A worm gear motor of 15 kg drives a pellet screw from behind, and this part carries it under the hopper. Datum is the screw's axis. The hopper's outlet flange is 198 mm above it, facing down; a 48 × 3 mm tube round the shaft ends against the part's front face. On the back sits the gearbox: spigot 70 × 3 mm, flange 110 mm square and 10 mm thick, four M8 on a 90 mm circle. The 40 mm shaft needs a seal of 52 × 7 mm, and dust that gets past it must fall out before it reaches the gearbox. In a jam the screw turns with 88 N m and thrusts back with up to 3.7 kN. The outlet flange and the tube are stainless steel; 60 cells a year take one each.

The thrust sets the thickness. If the upper weld had to take it alone, 3,700 N × 198 mm would bend a plate of 120 × 20 mm to 92 MPa, which 304 carries. The weld to the tube lowers that further.

The same 20 mm divide up well in depth. From the back come a 70 mm bore 9 mm deep, a 52 mm seat for the seal, and a 3 mm lip round the 42 mm hole. The gearbox's spigot fills only 3 mm of the large bore. The seal, pressed home on the lip, lies 1 mm below that bore's floor. The 7 mm left between spigot and seal form a chamber, and a slot 22 mm wide leads from there out of the lower edge, so dust drops to the floor.

The outline is laser-cut: 120 mm wide, a little more than the gearbox's flange, reaching 60 mm below the axis and straight up to the flange. Seats are milled, and the M8 threads go right through.

The model, in build123d:

```python
"""Drive plate."""

import math
from collections import namedtuple
from functools import cache
from build123d import *

LEAD = 1  # lead-in chamfer of seats
Stock = namedtuple("Stock", "kind w h wall r", defaults=(0, 0, 0))
NECK_LOW = 760
OUTLET_T = 12
PIPE_Z = 550
SHAFT_TUBE = Stock("tube", 48, 0, 3)
DRIVE_PLATE = (120, 60, 20)
DRIVE_PCD = 90
DRIVE_PILOT, DRIVE_SEAL, DROP_SLOT = (70, 3), (52, 7), (22, 50, 9)  # what passes the seal falls out by the slot
PITCH = {3: 0.5, 4: 0.7, 5: 0.8, 6: 1, 8: 1.25, 10: 1.5, 12: 1.75, 16: 2, 20: 2.5, 24: 3}
Seat = namedtuple("Seat", "place d floor top rough mouth island", defaults=(0, None, 0))
Bore = namedtuple("Bore", "place d depth tap thread pitch reamed sink", defaults=(0, 0, 0, False, 0))


def polar(r, angle):
    return r * math.cos(math.radians(angle)), r * math.sin(math.radians(angle))


def circle_of(pcd, count, z=0, start=None):
    """Places on a pitch circle, the first half a step from +X."""
    return [Pos(*polar(pcd / 2, (180 / count if start is None else start) + k * 360 / count), z) for k in range(count)]


def tapped(place, d, thread, pitch=None):
    pitch = pitch or PITCH[d]
    return Bore(place, round(d - pitch + 0.001, 1), thread + 3 * pitch, d, thread, pitch)


def turned(outline):
    """A solid of revolution about Z from (radius, z) corners."""
    with BuildPart() as piece:
        with BuildSketch(Plane.XZ):
            Polygon(*outline, align=None)
        revolve(axis=Axis.Z)
    return piece.part


def seat_cutter(s):
    r = s.d / 2
    side = [(r, s.top)] if s.mouth is None else [(r, s.mouth - LEAD), (r + LEAD, s.mouth), (r + LEAD, s.top)]
    return s.place * turned([(s.island / 2, s.floor), (r, s.floor), *side, (s.island / 2, s.top)])


def bore_cutter(b):
    r, tip = b.d / 2, b.d / 2 / math.tan(math.radians(59))
    mouth = [(b.tap / 2, 0.5), (b.tap / 2, -b.thread), (r, -b.thread)] if b.tap else [(b.sink / 2 + 0.5, 0.5), (r, r - b.sink / 2)] if b.sink else [(r, 0.5)]
    return b.place * turned([(0, 0.5), *mouth, (r, -b.depth), (0, -b.depth - tip)])


def machine(seats=(), bores=()):
    """Takes seats and holes out of the part that is being built."""
    for seat in seats:
        add(seat_cutter(seat), mode=Mode.SUBTRACT)
    if bores:
        add([bore_cutter(b) for b in bores], mode=Mode.SUBTRACT)


PIPE_TOP = NECK_LOW - OUTLET_T
DRIVE_BORES = [tapped(p, 8, DRIVE_PLATE[2] + 3) for p in circle_of(DRIVE_PCD, 4, DRIVE_PLATE[2])]
DRIVE_AT, DROP_SLOT_AT = Pos(0, 0, DRIVE_PLATE[2]), Pos(0, -DRIVE_PLATE[1] + 14, DRIVE_PLATE[2] - DROP_SLOT[2])
DRIVE_SEATS = [Seat(DRIVE_AT, DRIVE_PILOT[0], -DROP_SLOT[2], 0.5, SHAFT_TUBE.w - 2 * SHAFT_TUBE.wall, 0),
               Seat(DRIVE_AT, DRIVE_SEAL[0], -DROP_SLOT[2] - DRIVE_SEAL[1] - LEAD, 0.5 - DROP_SLOT[2], SHAFT_TUBE.w - 2 * SHAFT_TUBE.wall, -DROP_SLOT[2])]


@cache
def make_drive_plate():
    w, low, thick = DRIVE_PLATE
    with BuildPart() as hanger:
        with BuildSketch() as outline:
            Polygon((-w / 2, -low), (w / 2, -low), (w / 2, PIPE_TOP - PIPE_Z), (-w / 2, PIPE_TOP - PIPE_Z), align=None)
            fillet(outline.vertices().group_by(Axis.Y)[0], 10)
            Circle(SHAFT_TUBE.w / 2 - SHAFT_TUBE.wall, mode=Mode.SUBTRACT)
        extrude(amount=thick)
        with BuildSketch(Plane(DROP_SLOT_AT)):
            RectangleRounded(*DROP_SLOT[:2], 10)
        extrude(amount=DROP_SLOT[2], mode=Mode.SUBTRACT)
        machine(DRIVE_SEATS, DRIVE_BORES)
    return hanger.part


result = make_drive_plate()
```
